- Carries one of the four air pads on which a heavy steel balance mass floats. It stands on a frame rail and holds the pad's ball stud.
- Datum: the stud's vertical axis and the rail's top.
- Rail: S235 tube, 120 mm wide. Its middle lies 38 mm outboard of the stud.
- Stud: M12 x 1, reaching 18 mm below its nut's seat. Its lock nut, 18 mm across flats, seats 70 mm above the rail. The stud is screwed up or down to set the pad's height.
- Peg: the pad has an 8 mm peg 36 mm outboard of the stud, which reaches 5 mm below the nut's seat. It must stop the pad from turning, yet leave it 0.5 mm all round to swivel.
- Load: 2800 N down the stud.
- The four nut seats of a stage must lie in one plane.
- Needed: 48 a year, for a clean room.

A solid block does this job: 68 x 40 mm and 70 mm high, sawn from S235 flat bar and welded to the rail. Welding pulls a frame out of true, so the four tops are faced and tapped afterwards, in one cut, to one plane.

The block isn't centred on the stud, because it must also take the peg. It reaches 12 mm inboard of the stud's axis, just enough for the nut, whose corners stand 10.4 mm out.

The M12 x 1 thread is 23 mm deep and the stud enters 18 mm, so the stud has room to be set lower. The peg's hole is 9 mm wide, for 0.5 mm of play all round, and 10 mm deep, so the peg never touches bottom.

At the foot, 2800 / 2720 = 1 MPa of pressure and 2800 x 22 / 30,800 = 2 MPa of bending add up to 3 MPa.

The model, in CadQuery:

```python
"""Plinth. The origin is the middle of its foot, on the rail's top and 22 mm outboard of the stud's axis; x points outboard."""

import cadquery as cq

PLINTH = (68, 40, 70)
PLINTH_X = 494
MASS_PAD_X = 472
MASS_PAD_PEG = (8, 36)
MASS_STUD = (12, 18)

(d, length), stud = MASS_STUD, MASS_PAD_X - PLINTH_X

result = (
    cq.Workplane("XY")
    .box(*PLINTH, centered=(True, True, False))
    .faces(">Z")
    .workplane(origin=(stud, 0, 0))
    .cboreHole(d - 1, d, length + 5, depth=length + 9)  # M12 x 1
    .faces(">Z")
    .workplane(origin=(stud + MASS_PAD_PEG[1], 0, 0))
    .hole(MASS_PAD_PEG[0] + 1, 10)
)
```
